Background: a toy drone lands on sprung wire legs, but its rear deck is bead foam that a wire would tear. This part takes one main leg and passes its load into the foam.

- Leg: its upper end is a hairpin of 1 mm wire, 5 mm long fore and aft and 1 mm wide over the outside. It pushes in from below by 5.5 mm, starting 2.5 mm under the deck, and must hold by grip alone.
- Deck: EPP bead foam of 35 g/l, flat underneath, 8.5 mm thick. Pockets in its underside begin 10.2 mm ahead of the hairpin's middle and 7.2 mm inboard of it. Hot-melt glue is available.
- Wheel: its middle lies 4.4 mm ahead of the hairpin's middle and 5.3 mm outboard.
- Load: 2.7 N upward at the wheel.
- Room: a rotor opening of 39.6 mm radius has its centre 33 mm aft and 38.7 mm inboard of the hairpin.
- The same part should serve left and right. 100,000 a year.

A plate of 17 x 8 mm lies against the deck and a tower sinks 4 mm into it. The plate takes the push: even on its rim alone, about 48 mm², 2.7 N makes 0.06 MPa on average. But the wheel stands 5.3 mm outboard and 5.9 mm ahead of the plate's middle, and the tilt raises this to about 0.25 MPa at the rim's front outer corner, where such foam crushes at roughly 0.2 MPa. So hot-melt must fill the hollow round the tower. The whole face of 17 x 8 mm then bears, and the corner sees 0.02 + 14.3 / 181 + 15.9 / 385 = 0.14 MPa. The tower helps to resist the tilt from a wheel that stands to one side, and leaves 4.5 mm of foam above it.

The slot runs up through plate and tower, 5.5 mm deep. It measures 4.92 x 0.92 mm, 0.08 mm less than the hairpin each way, so the wire is gripped without glue. A small lead-in at the mouth starts it.

ABS is stiff enough to keep that grip and bonds well to hot-melt. The plate is cored out from above to walls of 1.1 mm, close to the tower's own, so it cools evenly. The slot lies on the plate's centreline, which lets one moulding serve both sides.

The part in FreeCAD (millimetres):

```python
"""Leg plate.

The origin is the middle of the plate's underside, 2.5 under the deck; x runs aft and z up. The hairpin's middle is at x = -1.5.
MAIN_AXLE_X (the wheel's axle) and PLATE_X (the plate's middle) are measured aft from one zero on the aircraft.
"""

import math

import FreeCAD as App
import Part
from FreeCAD import Vector

MAIN_AXLE_X = 66.6
DRAFT = 0.7
TIGHT = 0.08
LEAD_IN = 0.2
PLATE_X, PLATE, PLATE_WALL, TOWER = 72.5, (17, 8, 2.5), 1.1, (7.4, 3.2, 4)
WIRE_D = 1
BEND_R = 2
COIL_R = 2.4
SLOT_DEPTH = 5.5
MAIN_SLOT_X = MAIN_AXLE_X + COIL_R + BEND_R


def block(x0, x1, half, z0, z1, taper=DRAFT):
    """An oblong at z0 drawn to z1, narrowing by the taper."""
    height = abs(z1 - z0)
    inset = height * math.tan(math.radians(taper))
    # A wedge narrows along y, so it is turned to narrow along z
    wedge = Part.makeWedge(x0, 0, -half, -half + inset, x0 + inset, x1, height, half, half - inset, x1 - inset)
    turn = 90 if z1 > z0 else -90
    return wedge.rotated(Vector(0, 0, 0), Vector(1, 0, 0), turn).translated(Vector(0, 0, z0))


def rounded_rectangle(length, width, radius, z):
    """A wire round the z axis, at height z."""
    cx, cy = length / 2 - radius, width / 2 - radius
    centres = [(cx, cy), (-cx, cy), (-cx, -cy), (cx, -cy)]
    arcs = [Part.makeCircle(radius, Vector(px, py, z), Vector(0, 0, 1), 90 * i, 90 * (i + 1)) for i, (px, py) in enumerate(centres)]
    edges = []
    for i, arc in enumerate(arcs):
        following = arcs[(i + 1) % 4]
        edges += [arc, Part.makeLine(arc.Vertexes[-1].Point, following.Vertexes[0].Point)]
    return Part.Wire(edges)


def leg_slot(x, z):
    """The slot that grips a leg's hairpin, from its mouth at z upward."""
    long, half = BEND_R + (WIRE_D - TIGHT) / 2, (WIRE_D - TIGHT) / 2
    return [
        block(x - long, x + long, half, z, z + SLOT_DEPTH, 0),
        block(x - long - LEAD_IN, x + long + LEAD_IN, half + LEAD_IN, z, z + LEAD_IN, 45),
    ]


x = MAIN_SLOT_X - PLATE_X
flare = PLATE[2] * math.tan(math.radians(1))
plate = Part.makeLoft([
    rounded_rectangle(PLATE[0], PLATE[1], 1.5, 0),
    rounded_rectangle(PLATE[0] + 2 * flare, PLATE[1] + 2 * flare, 1.5 + flare, PLATE[2]),
], True, True)
plate = plate.cut(block(PLATE_WALL - PLATE[0] / 2, PLATE[0] / 2 - PLATE_WALL, PLATE[1] / 2 - PLATE_WALL, PLATE[2], PLATE_WALL))
plate = plate.fuse(block(x - TOWER[0] / 2, x + TOWER[0] / 2, TOWER[1] / 2, PLATE_WALL, PLATE[2] + TOWER[2])).removeSplitter()
for cutter in leg_slot(x, 0):
    plate = plate.cut(cutter)

result = plate.removeSplitter()
Part.show(result)
```
